Air enters a rack server through three windows in its front frame. Design the grille that fills one window. Measure from the window's centre and from the frame's front face.
- Window: 124 wide, 71 high, in 1.2 mm painted steel.
- Windows are 140 mm apart, so a panel may reach 70 mm to each side.
- Air: up to 55 l/s through each window. At least 40 cm² must stay open.
- No opening wider than 5 mm in any direction.
- The front is in full view in the rack, so no fastener may show there.
- Room behind the frame: 5 mm.
- Yearly need: 9,000.

Hexagons leave the most air for a given web and greatest width. At 4.2 mm across flats they measure 4.85 mm over the corners, just inside the 5 mm limit. At 5.4 mm pitch the webs are 1.2 mm, wide enough to punch in 1 mm steel. About 300 holes of 15.3 mm² leave 46 cm² open, so 55 l/s enters at 12 m/s.

The panel is 136 x 74.6 mm and covers the window's edges by 6 mm at the sides and 1.8 mm above and below. Four 10 mm tabs pass back through the window with 0.2 mm of play above and below and are flared 45° behind the frame, so nothing shows in front. The tabs' middles lie 56.8 mm each side of the centre, so that the window's sides locate them with 0.2 mm of play too. At 40 mm the tabs would stand 17 mm clear of the window's edges, and only friction would hold the panel: a slide of 2 mm uses up its room, and one of more than 6 mm uncovers the window's edge. The hole rows stop 2.8 mm short of the tabs' reliefs, which keeps sound metal beside the bends.

With 9,000 a year and 300 holes in each, a progressive die pays. Black paint follows.

The model, in FreeCAD:

```python
"""Mesh panel. Four tabs are flared behind the frame; without flare, as stamped."""

import math
import FreeCAD as App
import Part
from FreeCAD import Vector

THICK = 1.2
RELIEF = 1.5
BAR_Z = (86.6, 96)
MESH_T = 1
MESH_W = 136
MESH_TOP = 167
MESH_HEX, MESH_PITCH, MESH_COUNT = 4.2, 5.4, (23, 13)
MESH_TAB_XS, MESH_TAB_W, MESH_TAB_L, MESH_TAB_FLARE = (-56.8, 56.8), 10, 3.5, 45  # 0.2 of play at the window's sides
SIDES = (-1, 1)


def closed(points):
    return Part.makePolygon(points + points[:1])


def bend(sheet, inner, outer, r):
    """Round both edges of a fold that runs along x; inner and outer are their (y, z)."""
    for (y, z), radius in ((inner, r), (outer, r + MESH_T)):
        corner = Vector(0, y, z)
        edge = min(sheet.Edges, key=lambda e: e.CenterOfMass.distanceToPoint(corner))
        sheet = sheet.makeFillet(radius, [edge])
    return sheet


flare = math.radians(MESH_TAB_FLARE)

z, knee = (MESH_TOP - BAR_Z[1]) / 2 - 0.2, THICK - 0.2
tip = (knee + MESH_TAB_L * math.cos(flare), z + MESH_TAB_L * math.sin(flare))
tip_under = (tip[0] + MESH_T * math.sin(flare), tip[1] - MESH_T * math.cos(flare))
knee_under = (knee + MESH_T * math.tan(flare / 2), z - MESH_T)
columns, rows = MESH_COUNT

# The hexagons stand on a corner
hex_r = MESH_HEX / 2 / math.cos(math.pi / 6)
hexagon = [
    Vector(hex_r * math.sin(i * math.pi / 3), 0, hex_r * math.cos(i * math.pi / 3))
    for i in range(6)
]
wires = [closed([Vector(sx * MESH_W / 2, 0, sz * (z + 2)) for sx, sz in ((-1, -1), (1, -1), (1, 1), (-1, 1))])]
for row in range(rows):
    for k in range(columns + row % 2):
        centre = Vector(
            MESH_PITCH * (k - (columns - 1 + row % 2) / 2),
            0,
            MESH_PITCH * math.sin(math.pi / 3) * (row - rows // 2),
        )
        wires.append(closed([centre + p for p in hexagon]))
mesh = Part.Face(wires).extrude(Vector(0, -MESH_T, 0))

notch_w = MESH_TAB_W + 2 * RELIEF
notches = [
    Part.makeBox(notch_w, MESH_T, 4, Vector(x - notch_w / 2, -MESH_T, side * z - 2))
    for x in MESH_TAB_XS for side in SIDES
]
mesh = mesh.cut(notches)

profile = [
    tip, (knee, z), (-MESH_T, z), (-MESH_T, z - 3),
    (0, z - 3), (0, z - MESH_T), knee_under, tip_under,
]
tab = Part.Face(closed([Vector(-MESH_TAB_W / 2, py, pz) for py, pz in profile]))
tab = tab.extrude(Vector(MESH_TAB_W, 0, 0))
tab = bend(tab, (0, z - MESH_T), (-MESH_T, z), MESH_T / 2)
if flare:
    tab = bend(tab, (knee, z), knee_under, MESH_T / 2)

tabs = [
    tab.rotated(Vector(0, 0, 0), Vector(0, 1, 0), turn).translated(Vector(x, 0, 0))
    for x in MESH_TAB_XS for turn in (0, 180)
]

result = mesh.multiFuse(tabs).removeSplitter()
Part.show(result)
```
